Behind the motor of a robot joint, this body carries the rear shaft bearing and surrounds the electronics. Sizes are in mm from its joint face to the motor housing, rearward positive.

- Motor housing: 80 across, 68 bore, free 7 deep outside the windings; M2.5 threads on a 73 circle at 45° + 90°k; a 2 mm pin at 185°, standing 3 proud.
- Bearing 32 × 4 from -4.5, free to slide, pushed forward with 80 N by a wave spring 28.8 to 31.8 across that needs 1.5 of length.
- Windings end at -3.4, between 48 and 64 across. A 27.6 neck turns through the middle.
- A 58 ring with a 0.5 disc under it stands at 2.5, on four M2 screws on a 53.6 circle at 0° + 90°k.
- Motor leads pass back at radius 31, from 52° to 60° and near -49°. Their plugs, up to 11.2 × 4.8, are already on and must pass too.
- Boards up to 65 across lie behind.
- Cover: seat at 16.5, 77 spigot 1.65 long with an 80 rim behind it, four M2 screws on a 73 circle at 0° + 90°k, a 2 mm pin at 5°.
- Dry indoor use; 1,500 a year.

A thin collar reaches forward inside the windings, so the bearing takes almost no extra length. Its wall is 1.5 mm, and its 32.01 mm seat lets the outer ring slide. A 1.5 mm lip behind backs the spring.

I turn the body from 6061-T6 bar from both ends, then mill and drill both faces and anodise it black. The 67.98 mm spigot centres it; the pin sits in a 2.05 mm hole and only clocks.

The 4.5 mm cross wall has four kidney pockets, 3 mm deep. The webs between them hold the M2 threads. Two slots go on through the pocket floors for the leads.

Behind the wall, eight scallops thin the body to 2 mm and leave eight lands, four for the M2.5 screws and four for the cover's. The M2.5 heads sit in 5.2 mm windows open to the rim, and the cover closes them from behind.

The model, in CadQuery:

```python
"""Rear housing. The joint face to the motor housing lies at z = 42, with +z rearward."""

from math import copysign, cos, dist, radians, sin
import cadquery as cq

BODY_D = 80
MOTOR_END = 42
CASE_END = 60
SLIDE = 0.02
SNUG = 0.01  # the bearing's play in its sliding seat, on the diameter
LEAD_IN, EDGE = 0.4, 0.2  # chamfers
QUARTERS = (0, 90, 180, 270)
DIAGONALS = (45, 135, 225, 315)
M2, M25, M3 = 2, 2.5, 3
CLEAR = {M2: 2.2, M25: 2.7, M3: 3.2}  # ISO 273, fine
PITCH = {M2: 0.4, M25: 0.45, M3: 0.5}
MOUTH, REAM_STOCK, REAM_RUN_OUT = 0.6, 0.1, 0.6  # a hole's chamfer and a reamer's cut, on the diameter; room under a reamer
PIN_D, PIN_LENGTH, PIN_ANGLE = 2, 6, 5  # clocking pins
PIN_DEPTH, PIN_SLIP = PIN_LENGTH / 2, 2.05  # a pin only clocks the piece that a pilot centres
MOUNT_ANGLES = [45 * k for k in range(8)]
RING_SCREW_ANGLES = [a + 22.5 for a in MOUNT_ANGLES]
SEAT_D = 32
BEARING_W = 4
REAR_BEARING_Z = 37.5
STATOR_D = 68
CASE_CIRCLE, WINDOW_W, WINDOW_Z = 73, 5.2, 53.5
COVER_THREAD = 5
SPIGOT_Z, CARRIER_D, CARRIER_LIP_D = 40, 35, 29
SPRING_ROOM = 1.5
SHIELD_Z, FLOOR_Z, ROOM_D = 44.5, 45.7, 66
SCALLOP_R, SCALLOP_W, SCALLOP_SPAN = 34.5, 7, 18
KIDNEY_R, KIDNEY_W, KIDNEY_SPAN, KIDNEY_FLOOR = 25.5, 14, 48, 43
WAY_R, WAY_W, WAY_SPAN, WAY_ANGLES = 28.5, 7, 24, (52, -45)  # cable ways
COVER_SPIGOT_D = 77
COVER_FRONT = 58.5
COVER_PIN_Z = COVER_FRONT - 4  # floor of the reamed hole; the 6 mm pin stands 2 proud, into the cover
SENSOR_SEAT_D = 58
POST_CIRCLE = 53.6
SPRING_Z = REAR_BEARING_Z + BEARING_W
CASE_OUTSIDE = [(CARRIER_D, REAR_BEARING_Z, LEAD_IN), (CARRIER_D, SPIGOT_Z), (STATOR_D - SLIDE, SPIGOT_Z, LEAD_IN),
                (STATOR_D - SLIDE, MOTOR_END), (BODY_D, MOTOR_END, EDGE), (BODY_D, CASE_END, EDGE)]
CASE_INSIDE = [(SEAT_D + SNUG, REAR_BEARING_Z, LEAD_IN), (SEAT_D + SNUG, SPRING_Z + SPRING_ROOM), (CARRIER_LIP_D, SPRING_Z + SPRING_ROOM),
               (CARRIER_LIP_D, SHIELD_Z), (SENSOR_SEAT_D, SHIELD_Z), (SENSOR_SEAT_D, FLOOR_Z, EDGE), (ROOM_D, FLOOR_Z),
               (ROOM_D, COVER_FRONT), (COVER_SPIGOT_D, COVER_FRONT), (COVER_SPIGOT_D, CASE_END, LEAD_IN)]


def polar(r, angle):
    return r * cos(radians(angle)), r * sin(radians(angle))


def on_circle(d, angles):
    return [polar(d / 2, a) for a in angles]


def chamfered(corners):
    """A closed half section as (radius, z) points, with its chamfers cut."""
    points, result = [(c[0] / 2, c[1]) for c in corners], []
    for k, corner in enumerate(corners):
        here = points[k]
        if len(corner) == 2:
            result.append(here)
            continue
        for other in (points[k - 1], points[(k + 1) % len(points)]):
            share = corner[2] / dist(here, other)
            result.append(tuple(a + (b - a) * share for a, b in zip(here, other)))
    return result


def arc_slots(r, width, span, angles, z0, z1):
    slots = cq.Workplane("XY", origin=(0, 0, z0))
    inner, outer = r - width / 2, r + width / 2
    for a in angles:
        start, end = a - span / 2, a + span / 2
        (xs, ys), (xe, ye) = polar(r, start), polar(r, end)
        (dxs, dys), (dxe, dye) = polar(width / 2, start - 90), polar(width / 2, end + 90)
        slots = (
            slots.moveTo(*polar(inner, start))
            .threePointArc(polar(inner, a), polar(inner, end))
            .threePointArc((xe + dxe, ye + dye), polar(outer, end))
            .threePointArc(polar(outer, a), polar(outer, start))
            .threePointArc((xs + dxs, ys + dys), polar(inner, start))
            .close()
        )
    return slots.extrude(z1 - z0)


def rim_pockets(circle, width, z0, z1):
    """Pockets for screw heads on the diagonals, open to the rim."""
    return (
        cq.Workplane("XY", origin=(0, 0, z0))
        .polarArray(circle / 2 + width / 2, 45, 360, 4)
        .slot2D(2 * width, width)
        .extrude(z1 - z0)
    )


def holes(places, d, z0, z1, mouth=0):
    """Holes from the face at z0 to z1, countersunk at 90 degrees to the diameter mouth."""
    centres = cq.Workplane("XY", origin=(0, 0, z0)).pushPoints(places)
    drills = centres.circle(d / 2).extrude(z1 - z0)
    if mouth:
        cone = cq.Solid.makeCone(mouth / 2, d / 2, (mouth - d) / 2, dir=cq.Vector(0, 0, copysign(1, z1 - z0)))
        drills = drills.union(centres.eachpoint(lambda loc: cone.moved(loc), True))
    return drills


def tapped_holes(places, d, z0, z1):
    """Blind threads from z0 to z1; the core hole runs two pitches further."""
    core = holes(places, d - PITCH[d], z1, z1 + copysign(2 * PITCH[d], z1 - z0))
    return holes(places, d, z0, z1, d + LEAD_IN).union(core)


def pin_holes(places, z0, z1, d=PIN_D):
    """Blind holes, reamed from z0 to z1."""
    run_out = holes(places, PIN_D - REAM_STOCK, z1, z1 + copysign(REAM_RUN_OUT, z1 - z0))
    return holes(places, d, z0, z1, PIN_MOUTH).union(run_out)


CASE_SCREWS, COVER_SCREWS = on_circle(CASE_CIRCLE, DIAGONALS), on_circle(CASE_CIRCLE, QUARTERS)
CASE_PINS, COVER_PINS = on_circle(CASE_CIRCLE, [180 + PIN_ANGLE]), on_circle(CASE_CIRCLE, [PIN_ANGLE])
SEAT_SCREWS = on_circle(POST_CIRCLE, QUARTERS)
PIN_MOUTH = PIN_D + MOUTH

result = (
    cq.Workplane("XZ")
    .polyline(chamfered([*CASE_OUTSIDE, *reversed(CASE_INSIDE)]))
    .close()
    .revolve(360, (0, 0, 0), (0, 1, 0))
    .cut(arc_slots(SCALLOP_R, SCALLOP_W, SCALLOP_SPAN, RING_SCREW_ANGLES, SHIELD_Z, COVER_FRONT))
    .cut(arc_slots(KIDNEY_R, KIDNEY_W, KIDNEY_SPAN, DIAGONALS, SPIGOT_Z, KIDNEY_FLOOR))
    .cut(arc_slots(WAY_R, WAY_W, WAY_SPAN, WAY_ANGLES, KIDNEY_FLOOR, FLOOR_Z))
    .cut(rim_pockets(CASE_CIRCLE, WINDOW_W, WINDOW_Z, CASE_END))
    .cut(holes(CASE_SCREWS, CLEAR[M25], MOTOR_END, WINDOW_Z))
    .cut(tapped_holes(COVER_SCREWS, M2, COVER_FRONT, COVER_FRONT - COVER_THREAD))
    .cut(holes(SEAT_SCREWS, M2, SPIGOT_Z, SHIELD_Z, M2 + LEAD_IN))
    .cut(pin_holes(CASE_PINS, MOTOR_END, MOTOR_END + PIN_DEPTH, PIN_SLIP))
    .cut(pin_holes(COVER_PINS, COVER_FRONT, COVER_PIN_Z))
)
```
